The table of an assembly press stands on four legs of 60.3 mm square steel tube. This part joins a front leg to a rear leg, once near the floor and once at the top, on both sides.

- The legs' centres are 790 mm apart, which leaves 729.7 mm between their flat faces.
- A top rail carries up to 1,800 N of machine weight, at worst all at mid-length.
- The top of the upper rail lies level with the tops of the legs.
- On the right side an air unit of about 1 kg hangs on the upper rail's outer face. Its two M6 screws sit at mid-height, 60 and 140 mm behind the rail's middle.
- Dry workshop; 24 needed a year.
- One version for all four places is preferred.

I use the same 60.325 mm square tube as the legs, with a 3.175 mm wall, so the faces line up for welding. It is sawn square to 729.7 mm. With 1,800 N at the middle the moment is 1,800 × 730 / 4 = 328,500 N mm, and a section modulus of about 12,500 mm³ gives 26 MPa, which is low for S235.

The wall would hold only about three turns of an M6 thread, so the air unit gets two 9 mm holes for blind rivet nuts. They lie at mid-height, where vertical bending stresses the wall least. I drill them in all four rails. That keeps one version, and the holes vent a tube whose ends are both welded shut.

The part in FreeCAD (millimetres):

```python
"""Side rail."""

import FreeCAD as App
import Part
from FreeCAD import Vector

RIGHT = Vector(1, 0, 0)


RIVET_NUT_D = 9
TUBE, TUBE_WALL, TUBE_R = 60.325, 3.175, 6
LEG_Y = 395
SIDE_RAIL_L = 2 * LEG_Y - TUBE
AIR_SET_Y = 100
AIR_SET_SCREWS = (-40, 40)


def drilled(shape, points, way, d, depth):
    """Holes at these points, in a face that looks that way."""
    return shape.cut([Part.makeCylinder(d / 2, depth, p, -way) for p in points])


def rounded_bar(w, h, r, length):
    """A bar along Y, centred on the origin, with its long edges rounded."""
    bar = Part.makeBox(w, length, h, Vector(-w / 2, -length / 2, -h / 2))
    return bar.makeFillet(r, [e for e in bar.Edges if e.BoundBox.YLength > length / 2])


def tube(w, h, wall, r, length):
    outside = rounded_bar(w, h, r, length)
    inside = rounded_bar(w - 2 * wall, h - 2 * wall, r - wall, length)
    return outside.cut(inside)


AIR_SET_HOLES = [Vector(TUBE / 2, AIR_SET_Y + y, 0) for y in AIR_SET_SCREWS]

rail = tube(TUBE, TUBE, TUBE_WALL, TUBE_R, SIDE_RAIL_L)
rail = drilled(rail, AIR_SET_HOLES, RIGHT, RIVET_NUT_D, TUBE_WALL)  # they vent the tube too

result = rail
Part.show(result)
```
